Each quadcopter arm needs a bumper at its tip that also serves as a landing foot. Datum: the motor axis at the arm's underside, x outward, in mm.

The arm is 5 thick. Its tip is a vee from (14, ±6.8) to a point at (21, 0), which is rounded to a radius of 1.5. There is a 6 hole at x = 12.7. Underneath, a hollow 9.6 wide and over 4 deep begins 5.5 inboard of the motor axis and passes x = -15. The ground is 6 below the datum.

Four M3 button screws on a 19 circle hold the motor from below. Their heads, 5.7 across and 1.65 high, must bear on the arm itself. The motor on top is 35 across and turns.

Landings put 75 N on a foot, and crashes hit the tip from any side. Mechanics should fit the bumper without tools. We use 6,000 a year.

The bumper has to give and spring back, and clip on by hand, so it is moulded in TPU.

A toe with a 3.1 mm wall wraps the vee and runs down to the ground as the foot. A barb of 0.6 mm hooks over the arm's top; it is soft enough to strip off the mould's steel. A peg in the 6 mm hole keeps the toe from sliding off. At the heel a tongue 10 mm wide squeezes into the 9.6 mm hollow and holds that end up.

The sole is 2.5 mm thick, deeper than the screw heads, and the heads pass through 6 mm holes to bear on metal. With soft material in that clamp, the motor would work loose.

Above the arm, the toe's ends are cut back to a 37 mm circle round the motor, for 1 mm a side. A 35.2 mm circle would leave only 0.1 mm a side, less than a TPU moulding holds, so the toe could rub on the turning motor. The barb round the very tip stays, about 5 mm across. The outer walls have 1 to 2 degrees of draft.

The model, in build123d:

```python
"""Arm guard. Its sole's top face is z = 0."""

import math
from build123d import *

PLATE_T = 3
ARM_T = 5  # the four arms of a kit come from one sheet
BOTTOM_Z = PLATE_T
ARM_Z = BOTTOM_Z + PLATE_T
LEAD_IN = 0.3
MOTOR_CIRCLE = 19
MOTOR_D = 35  # the largest 28xx motor; the guard stays outside it
TIP_HOLE_X, TIP_HOLE_D = 12.7, 6
TIP_X, TIP_R = 21, 1.5
TIP_SHOULDER = (14, 6.8)
NECK = (-14.5, 6)
LOBES_HALF = [(-8, 12.2, 4), (-0.5, 8.8, 5), (6, 11.9, 4), (*TIP_SHOULDER, 6)]
HOLLOW_NECK_Y = 4.8
DRAFT = 1  # the outer walls lean by this above z = 0, and by twice this below
SOLE_T, SOLE_MARGIN, GUARD_PLAY = 2.5, 0.4, 0.1
SOLE_HEEL = (-17, NECK[1] + SOLE_MARGIN, 2)
SOLE_SHOULDER = [(12, 8.3, 6), (16.2, 8.3, 0)]
HEEL_T, HEEL_RAMP_X = 4.5, (-13, -10.5)
SOLE_POCKET, SOLE_POCKET_X, SOLE_FLOOR = (23, 5), -3.5, 1.2
SCREW_HEAD_CLEAR = 6  # the heads of the M3 x 8 motor screws pass through the sole and bear on the arm
TONGUE_X, TONGUE_W, TONGUE_H, TONGUE_GRIP = -15.2, 2.4, 3, 0.4  # squeezed between the arm's flanges, it holds the heel up
TOE_WALL, TOE_RISE, TOE_R, TOE_END_R, TOE_ROUND = 3.2, 2, 3, 1.2, 1
MOTOR_ROOM = 1  # between the turning motor and the toe: more than a TPU moulding strays
TOE_RELIEF_D = MOTOR_D + 2 * MOTOR_ROOM  # above the pad the toe's ends are cut back round the motor
TOE_BARB, BARB_LAND = 0.6, 0.5
FOOT_X, FOOT_RAMP_X, FOOT_ROUND = 11, (13, 20.5), 0.9
PEG_H = 1.2
UNDERSIDE = Plane((0, 0, 0), x_dir=(1, 0, 0), z_dir=(0, 0, -1))
ON_BASE = (Align.CENTER, Align.CENTER, Align.MIN)


def outline(corners):
    """The face inside a polygon whose corners are rounded, each to its own radius."""
    if sum(a[0] * b[1] - a[1] * b[0] for a, b in zip(corners, corners[1:] + corners[:1])) < 0:
        corners = corners[::-1]
    points = [Vector(c[0], c[1]) for c in corners]
    bends = []
    for k, (p, corner) in enumerate(zip(points, corners)):
        radius = corner[2] if len(corner) > 2 else 0
        back, ahead = (points[k - 1] - p).normalized(), (points[(k + 1) % len(points)] - p).normalized()
        half = math.radians(back.get_angle(ahead)) / 2
        reach, rise = radius / math.tan(half), radius / math.sin(half) - radius
        bends.append((p + back * reach, p + (back + ahead).normalized() * rise, p + ahead * reach) if radius else (p,))
    edges = []
    for bend, following in zip(bends, bends[1:] + bends[:1]):
        if len(bend) == 3:
            edges.append(Edge.make_three_point_arc(*bend))
        edges.append(Edge.make_line(bend[-1], following[0]))
    return Face(Wire(edges))


def mirrored(corners):
    return [(c[0], -c[1], *c[2:]) for c in reversed(corners)]


def pairs(*places):
    """Each place, and its twin on the left side."""
    return [(x, side * y) for x, y in places for side in (1, -1)]


def square(pitch, x=0):
    return pairs((x - pitch / 2, pitch / 2), (x + pitch / 2, pitch / 2))


MOTOR_HOLES = square(MOTOR_CIRCLE / math.sqrt(2))
TIP_ANGLE = math.atan2(TIP_SHOULDER[1], TIP_X - TIP_SHOULDER[0])


def toe_vee(stand_off, radius, run_on=0):
    """Corners of a vee that stands off the arm's tip flanks, from one end of the toe to the other."""
    sin, cos = math.sin(TIP_ANGLE), math.cos(TIP_ANGLE)
    x, y = TIP_SHOULDER[0] + stand_off * sin - run_on * cos, TIP_SHOULDER[1] + stand_off * cos + run_on * sin
    return [(x, y), (TIP_X + stand_off / sin, 0, radius), (x, -y)]


def tip_room(stand_off):
    """The plan of the room inside the toe, open toward the arm's root."""
    vee = toe_vee(stand_off, TIP_R + min(stand_off, 0), TOE_WALL)
    return outline([*vee, (0, vee[2][1]), (0, vee[0][1])])


sole_half = [SOLE_HEEL, (NECK[0], SOLE_HEEL[1], 2), *[(x, y + SOLE_MARGIN, r) for x, y, r in LOBES_HALF[:-1]], *SOLE_SHOULDER]
sole = outline([*sole_half, (TIP_X, 0, TIP_R), *mirrored(sole_half)])
outer = toe_vee(TOE_WALL, TOE_R)
toe = [(FOOT_X, 0, 2), (*outer[0], TOE_END_R), outer[1], (*outer[2], TOE_END_R)]
with BuildPart() as part:
    with BuildSketch():
        add(outline(toe))
    extrude(amount=ARM_T + TOE_RISE, taper=DRAFT)
    fillet(part.edges().group_by(Axis.Z)[-1], TOE_ROUND)
    # The toe's barb hooks over the tip, behind a lead-in
    extrude(tip_room(GUARD_PLAY), amount=ARM_T, mode=Mode.SUBTRACT)
    extrude(tip_room(-TOE_BARB), amount=ARM_T + TOE_RISE, mode=Mode.SUBTRACT)
    with BuildSketch(Plane.XY.offset(ARM_T + TOE_RISE)):
        add(tip_room(GUARD_PLAY))
    with BuildSketch(Plane.XY.offset(ARM_T + BARB_LAND)):
        add(tip_room(-TOE_BARB))
    loft(ruled=True, mode=Mode.SUBTRACT)
    with Locations((0, 0, ARM_T)):
        Cone(TOE_RELIEF_D / 2, TOE_RELIEF_D / 2 + GUARD_PLAY, TOE_RISE, align=ON_BASE, mode=Mode.SUBTRACT)
    # The sole, with a deeper heel
    with BuildPart():
        with BuildSketch(UNDERSIDE):
            add(sole)
        extrude(amount=HEEL_T, taper=2 * DRAFT)
        with BuildSketch(Plane.XZ):
            add(outline([(HEEL_RAMP_X[0], -HEEL_T), (HEEL_RAMP_X[1], -SOLE_T, 2), (TIP_X, -SOLE_T), (TIP_X, -HEEL_T)]))
        extrude(amount=TIP_X, both=True, mode=Mode.SUBTRACT)
    # The toe runs on downward as a landing foot
    with BuildPart() as foot:
        with BuildSketch(UNDERSIDE):
            add(outline(toe))
        extrude(amount=ARM_Z, taper=2 * DRAFT)
        fillet(foot.edges().group_by(Axis.Z)[0], FOOT_ROUND)
        with BuildSketch(Plane.XZ):
            add(outline([(0, -SOLE_T), (FOOT_RAMP_X[0], -SOLE_T, 5), (FOOT_RAMP_X[1], -ARM_Z), (0, -ARM_Z)]))
        extrude(amount=TIP_X, both=True, mode=Mode.SUBTRACT)
    # A peg in the tip hole keeps the toe on the tip
    with Locations((TIP_HOLE_X, 0)):
        Cone((TIP_HOLE_D - GUARD_PLAY) / 2, TIP_HOLE_D / 2 - LEAD_IN, PEG_H, align=ON_BASE)
    with BuildPart() as tongue:
        with BuildSketch():
            with Locations((TONGUE_X, 0)):
                RectangleRounded(TONGUE_W, 2 * HOLLOW_NECK_Y + TONGUE_GRIP, TONGUE_W / 3)
        extrude(amount=TONGUE_H)
        chamfer(tongue.edges().group_by(Axis.Z)[-1], 2 * LEAD_IN)
    with BuildSketch(Plane.XY.offset(-HEEL_T)):
        with Locations((SOLE_POCKET_X, 0)):
            SlotOverall(*SOLE_POCKET)
    extrude(amount=HEEL_T - SOLE_FLOOR, taper=2 * DRAFT, mode=Mode.SUBTRACT)
    with Locations(*MOTOR_HOLES):
        Hole(SCREW_HEAD_CLEAR / 2)

result = part.part
```
